Coolant creeps along a motor shaft toward the lip seal, and this ring has to throw it off first.
- Shaft: steel, 39.95 mm diameter from the flange face rearward, with a 1 mm lead-in at its front edge. The part goes on from the front, over the 32 mm shaft end, and turns with the shaft at up to 2700 rpm.
- Behind: the seal's front face, 4 mm behind the flange face. It stands still.
- Around: a fixed bore of 50 mm. Its mouth, 2 mm behind the flange face, opens to 51 mm.
- In front: the machine's own parts begin at the flange face.
- It must stay put without any other fastener and must not rust in coolant.
- 3000 a year.

There are 4 mm between the machine and the seal, and the ring must touch neither. At 3 mm wide it sits with 0.5 mm free on each side. The outside is 48 mm, which leaves a gap of 1 to 1.5 mm to the fixed bore: narrow enough to shield the seal, wide enough for swarf dust not to jam.

It is turned from stainless 303 tube and parted off; the steel cuts freely and needs no coating in coolant. The bore is 39.87 mm, 0.08 mm under the shaft. That strains the ring by 0.2 %, to its yield or a little past it, so the grip changes little with tolerance. The shaft's own lead-in starts the ring, and the 0.5 mm chamfers are on the front face.

The model, in FreeCAD:

```python
"""Slinger, from its front face, which sits 0.5 mm behind the flange face; z runs rearward."""

import FreeCAD as App
import Part
from FreeCAD import Vector

LEAD_IN = 0.5
SEAL_TRACK_D = 39.95  # the shaft under the ring
SLINGER_OD = 48
SLINGER_W = 3
SLINGER_FIT = 0.08


def ring(inner_d, outer_d, z0, z1):
    base = Vector(0, 0, z0)
    outer = Part.makeCylinder(outer_d / 2, z1 - z0, base)
    return outer.cut(Part.makeCylinder(inner_d / 2, z1 - z0, base))


SLINGER_BORE = SEAL_TRACK_D - SLINGER_FIT


def make_slinger():
    slinger = ring(SLINGER_BORE, SLINGER_OD, 0, SLINGER_W)
    front_edges = [e for e in slinger.Edges if abs(e.CenterOfMass.z) < 0.01]
    return slinger.makeChamfer(LEAD_IN, front_edges)


result = make_slinger()
Part.show(result)
```
